Two plastic jaws rock on a 3 mm pin and must be pressed together with about 34 N, acting 12 mm in front of the pin. The spring presses on seats in the jaws' outer faces, 11.5 mm either side of the clamp's middle plane. It reaches them through four windows in each jaw, 8 mm wide at 10 mm pitch, and must not slip out when the jaws open by another 16°. Behind the pin there is free room up to 6.8 mm from its axis, and the hollow beside the windows is 38 mm wide. Buffer and detergent wet it daily. Allow for 4,000 a year.

A coil on the pin would load the plastic at one spot. A C of flat strip goes round behind the pin and spreads its force over four places on each jaw. It is blanked and bent from 0.5 mm stainless 301, which is springy and withstands the wet.

The strip is 37 mm wide to use the hollow. Its back lies 3.2 to 3.7 mm behind the pin's axis, clear of both pin and housing. Bending is greatest there: 34 × 15.5 / (37 × 0.5² / 6) = 340 MPa. Even if opening the jaws doubles that, it stays below the yield of full-hard strip.

The spring is bent further shut than it sits. With its free legs 11.5 mm from the middle plane, it would lie on its seats and press with nothing. A force of 34 N spreads each leg by about 1.7 mm at its seat and turns it by about 7°, so both main bends are closed by a further 7°, to 97°, and the free legs stand 9.8 mm from the middle plane there. Once spread, they lie level on their seats.

Three 3 mm slots divide each leg into four fingers, 7 mm wide, which pass the windows with 0.5 mm on each side. Their tips curl inward by 40° and hook into the jaws. The main bends have a 4 mm inside radius, eight times the thickness.

The model, in CadQuery:

```python
"""Clamp spring, drawn as it is bent, before the jaws spread it. A C of strip behind the pivot, whose fingers reach through the jaws' windows, hook into the jaws and press them together."""

import math

import cadquery as cq

JAW_Z = 13
WINDOWS = 4
WINDOW_PITCH = 10
SEAT_Z = 11.5
SPRING_T = 0.5
SPRING_W = 37
SPRING_R = 4
SPRING_BACK = 3.7
SPREAD, LEAN = 1.7, 7  # 34 N moves each leg this far at its seat, and turns it level
FINGER_X, FINGER_L, FINGER_W = -12.1, 6.3, 7
CLAW_R, CLAW_ANGLE, CLAW_L = 2, 40, 0.6

corner_x = SPRING_BACK - SPRING_T - SPRING_R
leg = corner_x - FINGER_X
lean = math.radians(LEAN)
corner_z = SEAT_Z - SPREAD - SPRING_R * math.cos(lean) + leg * math.sin(lean)
claw_outer = CLAW_R + SPRING_T
claw = math.radians(CLAW_ANGLE)


def on_leg(along, out):
    """A point from the main bend's centre, along the leaning leg and square to it."""
    return (
        corner_x - along * math.cos(lean) - out * math.sin(lean),
        corner_z - along * math.sin(lean) + out * math.cos(lean),
    )


spring = (
    cq.Workplane("XZ")
    .moveTo(SPRING_BACK, 0)
    .lineTo(SPRING_BACK, corner_z)
    .tangentArcPoint(on_leg(0, SPRING_R + SPRING_T), relative=False)
    .lineTo(*on_leg(leg, SPRING_R + SPRING_T))
    .tangentArcPoint(
        on_leg(leg + claw_outer * math.sin(claw), SPRING_R - CLAW_R + claw_outer * math.cos(claw)),
        relative=False,
    )
    .polarLine(CLAW_L, 180 + LEAN + CLAW_ANGLE)
    .polarLine(SPRING_T, LEAN + CLAW_ANGLE - 90)
    .polarLine(CLAW_L, LEAN + CLAW_ANGLE)
    .tangentArcPoint(on_leg(leg, SPRING_R), relative=False)
    .lineTo(*on_leg(0, SPRING_R))
    .tangentArcPoint((SPRING_BACK - SPRING_T, corner_z), relative=False)
    .lineTo(SPRING_BACK - SPRING_T, 0)
    .close()
    .extrude(SPRING_W / 2, both=True)
    .mirror("XY", union=True)
)

slots = (
    cq.Workplane("XY", origin=(on_leg(leg, SPRING_R)[0], 0, 0))
    .rarray(1, WINDOW_PITCH, 1, WINDOWS - 1)
    .slot2D(2 * FINGER_L, WINDOW_PITCH - FINGER_W)
    .extrude(JAW_Z, both=True)
)

result = spring.cut(slots)
```
